A delivery robot's screen stands on a mast, and the mast on a plate that juts forward from a cross tube of the deck frame. People lean on the screen. Two equal braces, 66 mm either side of the middle, bring that moment into the tube. Datum: the tube's middle, in mm.
- Tube: steel, 25.4 square, 2 wall, corners rounded to a radius of 3.
- Plate: steel, 6.35 thick, underside 6.35 up, reaching 87 ahead.
- Moment: 150 N m on the pair, bending the plate up or down.
- Cables cross 54 ahead; their tops are 12.3 below the datum.
- A cover's inner face is 87.8 ahead, and its lower edge 21.3 below the datum. Below that edge a laser scanner looks out, so nothing may hang lower.
- 600 a year.

Welded only to the tube's front, a brace would pull and push on one 2 mm wall. So this one hooks round the tube and is welded to three: front, underside and, for 16 mm, the rear.

It is flat S235, 4.76 mm thick, laser cut with no bends. The cover's edge limits the depth. An 8 mm strap under the tube, with 0.2 mm for fit, ends 20.9 mm below the datum, just out of the scanner's sight.

Close to the tube the brace is 27 mm deep. If the pair takes the whole moment, each has 75 N m on a section modulus of 589 mm³, or 127 MPa, a little over half of yield.

Forward, the moment fades, so the lower edge rises to a tip 5 mm deep, 84 mm ahead. That follows the need for strength and also lets the cables through: where they cross, the edge is about 3 mm above them.

CAD program (CadQuery, mm):

```python
"""Mast gusset. Takes the mast's moment from the backing plate into three walls of the cross tube; about that tube's middle, x rearward and y up."""

import cadquery as cq

PLATE = 3.04  # the tip stays so far behind the backing plate's front edge
HEAVY = 4.76  # 3/16 inch
THICK = 6.35  # 1/4 inch
SEAM = 0.2  # for fit round the tube
TUBE = 25.4
TUBE_WALL = 2
FRAME_PITCH = 290
BACKING_FRONT = -377
GUSSET_TIP = 5
GUSSET_STRAP = 8
GUSSET_HOOK = 16

wall, top, tip = TUBE / 2 + SEAM, TUBE / 2 - THICK, BACKING_FRONT + FRAME_PITCH + PLATE
rim, hook = wall + GUSSET_STRAP, GUSSET_HOOK - wall

outline = [
    (tip, top), (tip, top - GUSSET_TIP), (-rim, -rim), (rim, -rim), (rim, hook),
    (wall, hook), (wall, -wall), (-wall, -wall), (-wall, top),
]
inner_corners = cq.selectors.BoxSelector((-wall - 1, -wall - 1, -1), (wall + 1, -wall + 1, 1))

result = (
    cq.Workplane("XY")
    .polyline(outline)
    .close()
    .extrude(HEAVY / 2, both=True)
    .edges("|Z").edges("<Y").fillet(GUSSET_STRAP)
    .edges("|Z").edges("<X").edges("<Y").fillet(2)
    .edges("|Z").edges(">X").edges(">Y").fillet(2)
    .edges("|Z").edges(inner_corners).fillet(TUBE_WALL)
)
```
